Two lamps stand out from the sides of an underwater hull, and each needs a sealed, load-bearing port for its hollow stem, 40 ports a year. The port is welded on an aluminium cylinder of 186 mm outside diameter with a 6 mm wall, over a 17 mm wire hole; the stem has an M16 x 1.5 thread that reaches 10 mm past its flange, and a 28 mm flange with a 19 x 1.5 O-ring in its face, which must lie 104 mm from the cylinder's axis. It works in sea water at 1.5 MPa and takes a 92 N push on the lamp, whose axis is 147 mm from the cylinder's. A saddle clamped on the cylinder begins 21 mm aft of the port's axis.

The seal face must be flat and square to the thread after welding, so the boss is turned from 6061-T6 bar, coped to the cylinder and welded, and only then faced and tapped. The 17 mm hole behind it lets the tap run through.

The body is 30 mm across, which leaves a 29 mm flat inside its edge chamfer for the 28 mm flange. It stands 11 mm above the cylinder's crest, enough for the stem's thread. The foot flares to 34 mm through a 1.5 mm radius: that moves the weld away from the seal face and puts metal back round the hole in the 6 mm wall. On the crest line its edge is 3 mm thick; one of 0.8 mm would melt away before the 6 mm wall takes the weld. The saddle lies 4 mm behind it, where a 3 mm fillet needs 3 mm; a 40 mm foot would leave only 1 mm. The push gives 92 N x 54 mm = 5 N m at the skin, about 2 MPa in the 30 mm section, so sealing and welding set the size, not strength.

CAD program (CadQuery, mm):

```python
"""Lamp boss; z runs outward from the crest of the cylinder, whose axis lies along y, 93 mm below."""

from math import sqrt
import cadquery as cq

LEAD = 0.5  # lead-in chamfer
BOW_D = 186
BOSS_D, BOSS_FOOT, BOSS_H, BOSS_THREAD = 30, 34, 11, (16, 1.5)
BOSS_EDGE = 3  # the foot's thickness on the crest line, for a 3 mm fillet weld


def boss_drop(radius, foot):
    """How far a boss's foot reaches below the crest of the cylinder that it is welded on."""
    return round(radius - sqrt(radius**2 - foot**2 / 4) + 0.05, 1)


radius = BOW_D / 2
d = BOSS_D
foot = BOSS_FOOT
height = BOSS_H
bore = BOSS_THREAD[0]

flare, drop = (foot - d) / 2 - 0.5, boss_drop(radius, foot)
sag = flare * (1 - sqrt(0.5))  # from the flare's tangent lines to the middle of its arc

body = (
    cq.Workplane("XZ")
    .moveTo(bore / 2, -drop)
    .lineTo(foot / 2, -drop)
    .lineTo(foot / 2, BOSS_EDGE)
    .lineTo(d / 2 + flare, BOSS_EDGE)
    .threePointArc((d / 2 + sag, BOSS_EDGE + sag), (d / 2, BOSS_EDGE + flare))
    .lineTo(d / 2, height - LEAD)
    .lineTo(d / 2 - LEAD, height)
    .lineTo(bore / 2, height)
    .close()
    .revolve(360, (0, 0, 0), (0, 1, 0))
)
bow = cq.Workplane("XZ", origin=(0, 0, -radius)).circle(radius).extrude(foot, both=True)

result = body.cut(bow)
```
